Holds a small high-speed motor in the bore of a sliding carriage, in a surgical hand tool.

- The motor's case is 12.7 mm across with 0.3 mm edge chamfers. Its rear face lies 5 mm inside the carriage's rear end.
- The carriage's bore is threaded M14 × 0.5 from that end, 6 mm deep.
- Cutting thrust pushes the motor rearward with up to 94 N.
- The motor's lead leaves through the middle, in a round holder 10.45 mm across that is glued into this part.
- Nothing of it may stand out of the carriage.
- It is tightened from the rear before the holder goes in, and it must not shake loose at 80,000 rpm. Thread locker is allowed.
- Yearly need: 600.

Since the lead has to come out through the centre, the motor is held by a hollow threaded ring that presses on the rim of its case. The bore is 10.5 mm, which leaves 0.05 mm on the diameter for glue round the lead's holder.

At 4.5 mm long, the ring ends 0.5 mm inside the carriage. Its nine turns of fine thread are far more than the thrust needs, but the length also gives the holder a good glued seat. Nothing in the ring's shape keeps it from shaking loose, so its thread must be set with a thread locker that withstands steam sterilising.

After the chamfers on both parts, ring and case touch between 11.1 and 12.1 mm. That is 18 mm², so 94 N gives 5 MPa.

A slot 2 mm wide and 2 mm deep across the rear face takes a pin spanner and leaves 2.5 mm of unbroken ring in front. The ring is turned from stainless 303 bar, its slot is milled, and it is parted off.

The part in build123d (millimetres):

```python
"""Motor ring."""

import math
from build123d import *

EDGE = 0.3  # lead-in chamfer
KEY_SLOT = (2, 2)  # for a pin spanner: width, depth
RING_OUTSIDE, RING_INSIDE = dict(thread=(4.5, 14)), dict(bore=(4.5, 10.5))


def length_of(steps):
    return sum(step[0] for step in steps.values())


def span(steps, name):
    """Where the named step begins and ends."""
    start = length_of(dict(list(steps.items())[:list(steps).index(name)]))
    return start, start + steps[name][0]


def corners(steps):
    """The (station, radius) corners of a row of steps."""
    points = [p for name, step in steps.items() for p in zip(span(steps, name), (step[1] / 2, step[-1] / 2))]
    return [p for p, before in zip(points, [None, *points]) if before is None or math.dist(p, before) > 1e-6]


def lead_in(points, side, near, far):
    """The corners with a chamfer at each end; side is 1 on a shaft and -1 in a bore."""
    (x0, r0), (x1, r1) = points[0], points[-1]
    front = [(x0, r0 - side * near), (x0 + near, r0)] if near and points[1][1] == r0 and points[1][0] - x0 > 1.5 * near else [points[0]]
    rear = [(x1 - far, r1), (x1, r1 - side * far)] if far and points[-2][1] == r1 and x1 - points[-2][0] > 1.5 * far else [points[-1]]
    return front + points[1:-1] + rear


def edge_of(outside, inside):
    """The chamfer that the thinner end wall has room for."""
    if not inside:
        return EDGE
    wall = min(corners(outside)[k][1] - corners(inside)[k][1] for k in (0, -1))
    return EDGE if wall > 1.1 else 0.15 if wall > 0.65 else 0


def half_section(outside, inside=None, edge=None):
    """The half section of a round piece along X."""
    edge = edge_of(outside, inside) if edge is None else edge
    bore = lead_in(corners(inside), -1, edge, edge) if inside else [(0, 0), (length_of(outside), 0)]
    return Face(Wire.make_polygon(lead_in(corners(outside), 1, edge, edge) + bore[::-1]))


def slotted(outside, inside, x, width, depth):
    """A round piece with a slot across its end at station x."""
    with BuildPart() as piece:
        revolve(half_section(outside, inside), Axis.X)
        with Locations((x, 0, 0)):
            Box(2 * depth, 30, width, mode=Mode.SUBTRACT)
    return piece.part


result = slotted(RING_OUTSIDE, RING_INSIDE, length_of(RING_OUTSIDE), *KEY_SLOT)
```
